On a small servo motor's 1.2 mm shaft, knurled to 1.28 mm, this pinion drives the first wheel of the gear train: 43 teeth, module 0.3, shifted in by 0.4 module, 1.0 mm wide, on an axis 7.65 mm away. It turns at up to 19,800 rpm in grease, carries 9.1 mN·m when the arm is blocked, and must pass with the motor through a 4.2 mm hole. The wheel is lowered into mesh from the shaft's free end after the motor is in place, its outer face level with the pinion's end; 60,000 are needed a year.

The centre distance fixes the count: 2 × 7.65 / 0.3 = 51 teeth in all, so the pinion has 8. So few teeth would be badly undercut, so they are shifted out by 0.4 module, matching the wheel. Their tips are topped at 3.15 mm so that they don't run to a point.

The load is light, 9.1 / 1.2 = 7.6 N at the pitch circle, and free-cutting brass C360 carries it. The pinion is turned, drilled and parted from rod, then hobbed.

The bore is 1.19 mm, so the knurl bites 0.09 mm on the diameter and holds the pinion without a key or glue. At the tooth roots 0.35 mm of brass remains around it. The body is 2.0 mm long, twice the wheel's face, to give the press fit length. A 0.15 mm bevel at the free end guides the wheel into mesh.

The model, in CadQuery:

```python
"""Motor pinion. The shaft's free end is up; the pinion's end there is at z = 0.1, its motor end at z = -1.9."""

from math import acos, cos, pi, radians, sin, tan
import cadquery as cq

STAGES = [(0.3, 8, 43), (0.3, 11, 49), (0.4, 10, 35), (0.5, 10, 33)]  # (module, pinion teeth, wheel teeth); this train needs no hob finer than module 0.3
SHIFT, PRESSURE_ANGLE = 0.4, 20  # pinions are shifted out, wheels in
PINION_BACKLASH = 0.01
PINION_Z = {0: (-1.9, 0.1), 1: (-0.95, 2.2), 2: (4.25, 9.7), 3: (2.3, 9.5)}  # 0 is the motor's
MOTOR_PINION_D = 3.15  # topped, so that its eight teeth don't run to a point
LEAD_IN = 0.15
MOTOR_PINION_BORE = 1.19


def polar(r, angle):
    return r * cos(angle), r * sin(angle)


def tip_d(module, teeth, shift):
    return module * (teeth + 2 + 2 * shift)


def tooth_flank(module, teeth, shift, r0, r1, thinner, count=5):
    """(radius, angle from the tooth's middle) along an involute flank."""
    alpha, pitch_r = radians(PRESSURE_ANGLE), module * teeth / 2
    base_r = pitch_r * cos(alpha)
    half = (module * (pi / 2 + 2 * shift * tan(alpha)) - thinner) / (2 * pitch_r) + tan(alpha) - alpha
    radii = [r0 + (r1 - r0) * k / (count - 1) for k in range(count)]
    rolls = [acos(min(base_r / r, 1)) for r in radii]
    return [(r, half - tan(a) + a) for r, a in zip(radii, rolls)]


def tooth_gap(module, teeth, shift, backlash, z0, z1):
    """The gap between two involute teeth, the first tooth on +x."""
    root_r, rim_r, middle = module * (teeth / 2 - 1.25 + shift), tip_d(module, teeth, shift) / 2 + 0.1 * module, pi / teeth
    start_r = module * teeth / 2 * cos(radians(PRESSURE_ANGLE))
    flank = tooth_flank(module, teeth, shift, start_r, rim_r, backlash)
    left, right = [polar(r, a) for r, a in flank], [polar(r, 2 * middle - a) for r, a in flank]
    feet = polar(root_r, flank[0][1]), polar(root_r, 2 * middle - flank[0][1])
    return (
        cq.Workplane("XY", origin=(0, 0, z0))
        .moveTo(*feet[0])
        .lineTo(*left[0])
        .spline(left[1:], includeCurrent=True)
        .lineTo(*polar(rim_r + module, middle))
        .lineTo(*right[-1])
        .spline(right[-2::-1], includeCurrent=True)
        .lineTo(*feet[1])
        .threePointArc(polar(root_r, middle), feet[0])
        .close()
        .extrude(z1 - z0)
    )


n = 0

module, teeth, _ = STAGES[n]
z0, z1 = PINION_Z[n]

# (diameter, z) round the turned section
blank = [
    (MOTOR_PINION_BORE, z0),
    (MOTOR_PINION_D, z0),
    (MOTOR_PINION_D, z1 - LEAD_IN),
    (MOTOR_PINION_D - 2 * LEAD_IN, z1),
    (MOTOR_PINION_BORE, z1),
]
gear = (
    cq.Workplane("XZ")
    .polyline([(d / 2, z) for d, z in blank])
    .close()
    .revolve(360, (0, 0, 0), (0, 1, 0))
)

gap = tooth_gap(module, teeth, SHIFT, PINION_BACKLASH, z0, z1)
for k in range(teeth):
    gear = gear.cut(gap.rotate((0, 0, 0), (0, 0, 1), 360 * k / teeth))

result = gear
```
